Under each rear corner of a field rover's frame, something must carry a driven wheel and its gearmotor. The corner is of 40 mm square 6061 tube, its underside 530 mm above the soil. An 8 mm aluminium plate, from 175 to 470 mm above the soil, is welded against the rear of this part and takes two of the gearbox's three M8 bolts. The third passes through this part on its centreline, 238 mm up, and screws rearward into the gearbox.

The wheel's centre is 230 mm up, 80 mm inboard and 90 mm behind the part's axis. It lifts with 750 N, and in braking pulls rearward with 326 N at the soil. Nothing may hang below 150 mm. Mud and rain reach it; 20 are needed a year.

The worst place is the weld under the frame. Braking gives 326 x 0.53 = 173 N m there, and the wheel's load adds 750 x 0.09 = 68 N m fore and aft and 60 N m sideways. A square tube of 40 x 3 has a modulus of about 5 cm³ both ways, so the corner sees some 61 MPa; 6061 beside a weld stands about 110. The tube matches the frame's corner and welds to it directly.

It is sawn square to 355 mm, so its foot ends level with the plate at 175 mm.

The third bolt must not squeeze the hollow section. Its head therefore goes in through a 15 mm hole in the front wall and bears on the inside of the rear wall, which has a 9 mm hole. The bolt then clamps only wall, plate and gearbox. Both holes are drilled in a jig, 63 mm above the foot.

The part in FreeCAD (millimetres):

```python
"""Drive leg. x is up from the middle of its length, 352.5 mm above the soil, and y points rearward; the gearbox's bolt goes in through the front wall and bears on the rear one."""

import FreeCAD as App
import Part
from FreeCAD import Vector

Y = Vector(0, 1, 0)
SIDES = (-1, 1)
CLEAR = {2: 2.4, 2.5: 2.8, 3: 3.4, 4: 4.5, 5: 5.5, 6: 6.6, 8: 9, 10: 11}  # clearance holes
TUBE, TUBE_R = 40, 3
WALL = 3
WIDTH = 1420
UNDER = 530  # underside of the lower frames
SIDE_X = (WIDTH - TUBE) / 2
REAR_R = 230
DRIVE_X = 715
LEG_FOOT = 175
DRIVE_BOLTS = ((23, -30), (23, 45), (SIDE_X - DRIVE_X, 8))  # outward and up from the axle


def holes(shape, d, points, way, depth):
    return shape.cut([Part.makeCylinder(d / 2, depth, Vector(*p), way) for p in points])


def square_tube(length, side=TUBE, wall=WALL, radius=TUBE_R):
    """A tube along x."""
    outer = Part.makeBox(length, side, side, Vector(-length / 2, -side / 2, -side / 2))
    outer = outer.makeFillet(radius, [e for e in outer.Edges if e.BoundBox.XLength > length / 2])
    bore = side - 2 * wall
    return outer.cut(Part.makeBox(length, bore, bore, Vector(-length / 2, -bore / 2, -bore / 2)))


CAP_HEAD = {2: 3.8, 2.5: 4.5, 3: 5.5, 4: 7, 5: 8.5, 6: 10, 8: 13}

length = UNDER - LEG_FOOT
p = square_tube(length)
for d, s in zip((CAP_HEAD[8] + 2, CLEAR[8]), SIDES):
    p = holes(p, d, [(REAR_R + DRIVE_BOLTS[2][1] - LEG_FOOT - length / 2, s * TUBE / 2, 0)], Y * -s, WALL)

result = p
Part.show(result)
```
